A robot's hatch must stay open at 55 degrees while someone changes batteries, and one link at its side has to hold it. The link pivots on an M5 screw on the hatch, 75 mm behind the hinge axis, and works against a fixed M5 stud on the hull wall, 100 mm behind it. With the hatch shut, both lie 16.5 mm below the hinge axis, and the hatch's underside is 12 mm above them. A disc spring and nylon washers on the stud add friction. Someone leaning on the hatch's rear edge with 50 N puts about 250 N along the link. One is needed, for dry use, and it should lock and release by hand.

From shut to open, the distance from pivot to stud grows from 25 to 81 mm, so the link is a flat strip with a long slot. I laser-cut it from 3 mm 5052 sheet; nothing needs bending.

The slot is 5.3 mm wide for the M5 stud. It starts 23 mm from the pivot, short of the closest approach, and its far end stops the hatch at 55 degrees. There a notch goes 5 mm sideways and leans 1 mm back towards the pivot. Pressing the link down drops the stud into it, and the lean keeps it there when the hatch pushes shut.

The strip widens from 12 mm at the pivot to 17 mm at the notch, which leaves 3.35 mm below the slot and at least 4.7 mm above it. Locked, the stud pushes on the upper side only. If that side carries all 250 N, its narrowest 14 mm² take 18 MPa, and the push passes 3.6 mm beside their middle, which adds 80 MPa of bending. That makes 98 MPa, and 5052-H32 yields at 160 MPa or more, so it holds. Round the notch the strip bulges to 11 mm above the axis, 1 mm clear of the shut hatch.

The part in CadQuery (millimetres):

```python
"""Stay."""

import math
import cadquery as cq

HINGE_R = 2.4
HINGE_PLAY = 0.1
HINGE_AXIS = HINGE_R + HINGE_PLAY
HATCH_OPEN = 55
STAY_AT, STAY_STUD_AT, STAY_DROP, STAY_W, STAY_T, STAY_HOLE_D, STAY_SLOT_FROM = 75, 100, 14, 12, 3, 5.3, 23  # the first two lie behind the hinge, the third below the hatch's top face
STAY_NOTCH = 5
STAY_HOOK = 1


def polar(radius, angle, x=0.0, y=0.0):
    return x + radius * math.cos(math.radians(angle)), y + radius * math.sin(math.radians(angle))


STAY_REACH = math.dist(polar(STAY_DROP + HINGE_AXIS, HATCH_OPEN - 90, *polar(STAY_AT, HATCH_OPEN)), (STAY_STUD_AT, -STAY_DROP - HINGE_AXIS))


def stay():
    """Its pivot is the origin, and -y points up when the hatch is shut. The wall's stud runs in the slot, whose far end stops the hatch; there the stay is pressed down, and its notch locks the hatch open."""
    slot_end = STAY_REACH - (STAY_HOLE_D - 5) / 2
    notch = (slot_end - STAY_HOOK, -STAY_NOTCH)
    body = (
        cq.Workplane("XY")
        .polyline([(0, 0), (slot_end + 2, -STAY_NOTCH), (slot_end + 2, 0)])
        .close()
        .offset2D(STAY_W / 2)
        .extrude(STAY_T)
        .pushPoints([(0, 0)])
        .circle(STAY_HOLE_D / 2)
        .cutThruAll()
    )
    for start in ((STAY_SLOT_FROM, 0), notch):
        length = math.dist(start, (slot_end, 0)) + STAY_HOLE_D
        angle = math.degrees(math.atan2(-start[1], slot_end - start[0]))
        body = (
            body.pushPoints([((start[0] + slot_end) / 2, start[1] / 2)])
            .slot2D(length, STAY_HOLE_D, angle)
            .cutThruAll()
        )
    return body


result = stay()
```
